- Holds the gauge cartridge that finds the zero of a robot's tool joint. Datum: the joint's axis and the underside of the reducer's fixed flange, from which the holder hangs.
- Two M8 reducer screws pass through it, 23.6 mm either side of its centre line and 118.7 mm from the axis, measured along that line. They are of class 10.9, with heads 13 mm wide and 8 mm high under the holder, and help to hold the reducer.
- For location the flange has a hole and a slot for 8 mm dowels, 11 mm either side and 121 mm out.
- Cartridge: M10 thread, 5 mm feeler. It points at the axis, 26 mm below the flange. Its tip, drawn back, is 30 mm from its seat and must clear the turning rim, radius 106 mm, by 1 mm.
- Free room: outside radius 111 mm and within 42 mm below the flange.
- Load: the feeler's spring, the odd knock and the clamp force of the two screws, about 25 kN each.
- Zero must return after the holder has been off.
- 1,000 a year.

The feeler sets one face: 106 + 1 + 30 puts the cartridge's seat 137 mm from the axis. The reducer's body ends at 111, so a block from 112 to 137 mm fits, 25 mm thick. With 70 mm of width and 33 mm of height it is a plain piece of sawn flat bar, and only holes are left to make. Aluminium 6061-T6 would be too soft: the bearing face of each screw head may be only 12.3 mm wide, which leaves 56 mm² round the 9 mm hole, and 25 kN makes that 450 MPa. Under a screw head a metal bears about its tensile strength, and this aluminium has 310 MPa. The heads would sink in and the screws lose their grip on the reducer. The holder is therefore of cold-drawn C45 steel, which has about 620 MPa, and is blackened against rust.

Screws alone would not keep the zero. In their 9 mm holes the block could shift 0.5 mm, which at 119 mm is a quarter of a degree. Two reamed holes, 10 mm deep, take dowels that fix it.

The cartridge's M10 thread is 14 mm deep, and a 6 mm hole goes on through for the feeler. All holes are made in a jig. Between each screw hole and the inner face 2.2 mm is left; the clamped screws do not load it sideways.

The free room sets the height. Under a block 35 mm high the screw heads would end 35 + 8 = 43 mm below the flange, 1 mm too low. At 33 mm they end at 41 mm, and 2 mm of metal is left under the cartridge's thread. That is the thinnest place, and it holds only the cartridge.

The model, in CadQuery:

```python
"""Gauge holder, of cold-drawn C45 steel; aluminium would give way under the screw heads.

z = 0 is its underside, 33 mm below the reducer's flange, and the joint's axis stands at x = 0, y = 124.5.
A6 is that joint; the face of its reducer's hub lies 20 mm below the flange, and the tool face 42 mm.
"""

import math
import cadquery as cq

FEELER_WAY = 6
PITCH = {10: 1.5}
CLEAR = {8: 9}
A6_CASE_BOLTS = (242, 16, 11.25)  # circle, count, start
A6_HUB_FACE = 20  # below the reducer's flange
DOWEL_D = 8
DOWEL_SEAT = 10
FLANGE_T = 22
GAUGE_HOLDER, GAUGE_HOLDER_Y, A6_GAUGE_Z = (70, 25, 33), -124.5, 16  # carries A6's zeroing cartridge, this far above the tool face; its height keeps the screw heads above that face too
GAUGE_DOWELS = [(-11, -121), (11, -121)]  # into a hole and a slot of the A6 case
CARTRIDGE_M, CARTRIDGE_DEPTH = 10, 14


def polar(r, angle):
    return r * math.cos(math.radians(angle)), r * math.sin(math.radians(angle))


def ring(circle, count, start):
    return [polar(circle / 2, start + 360 * k / count) for k in range(count)]


def point(d):
    """Length of a 118 degree drill point."""
    return d / 2 / math.tan(math.radians(59))


def cutter(d, depth, core, bottom):
    """The room of a reamed or tapped hole, with the core hole that is drilled ahead of it."""
    return (
        cq.Workplane("XZ")
        .polyline([(0, -bottom - point(core)), (core / 2, -bottom), (core / 2, -depth), (d / 2, -depth), (d / 2, 0), (0, 0)])
        .close()
        .revolve(360, (0, 0), (0, 1))
        .val()
    )


GAUGE_HOLDER_Z = A6_HUB_FACE - GAUGE_HOLDER[2]  # of its underside, from the hub's face
GAUGE_HOLDER_SCREWS = sorted(ring(*A6_CASE_BOLTS), key=lambda spot: spot[1])[:2]  # two of the case's screws hold it
A6_GAUGE_SEAT = (0, -GAUGE_HOLDER[1] / 2, A6_GAUGE_Z - FLANGE_T - GAUGE_HOLDER_Z)
GAUGE_HOLDER_TOP = (0, -GAUGE_HOLDER_Y, GAUGE_HOLDER[2])

dowel_hole = cutter(DOWEL_D, DOWEL_SEAT, DOWEL_D - 0.2, DOWEL_SEAT + 2)
pitch = PITCH[CARTRIDGE_M]
cartridge_hole = cutter(CARTRIDGE_M, CARTRIDGE_DEPTH, CARTRIDGE_M - pitch, CARTRIDGE_DEPTH + math.ceil(3 * pitch))

bar = cq.Workplane("XY").box(*GAUGE_HOLDER, centered=(True, True, False))

# screws and dowels
bar = (
    bar.faces(">Z")
    .workplane(origin=GAUGE_HOLDER_TOP)
    .pushPoints(GAUGE_HOLDER_SCREWS)
    .hole(CLEAR[8])
)
bar = (
    bar.faces(">Z")
    .workplane(origin=GAUGE_HOLDER_TOP)
    .pushPoints(GAUGE_DOWELS)
    .cutEach(lambda loc: dowel_hole.moved(loc), True)
)

# Thread for a zeroing cartridge, and the way for its feeler through the wall
bar = (
    bar.faces("<Y")
    .workplane(origin=A6_GAUGE_SEAT)
    .pushPoints([(0, 0)])
    .cutEach(lambda loc: cartridge_hole.moved(loc), True)
)
bar = (
    bar.faces("<Y")
    .workplane(origin=A6_GAUGE_SEAT)
    .pushPoints([(0, 0)])
    .hole(FEELER_WAY, GAUGE_HOLDER[1] + 1)
)

result = bar
```
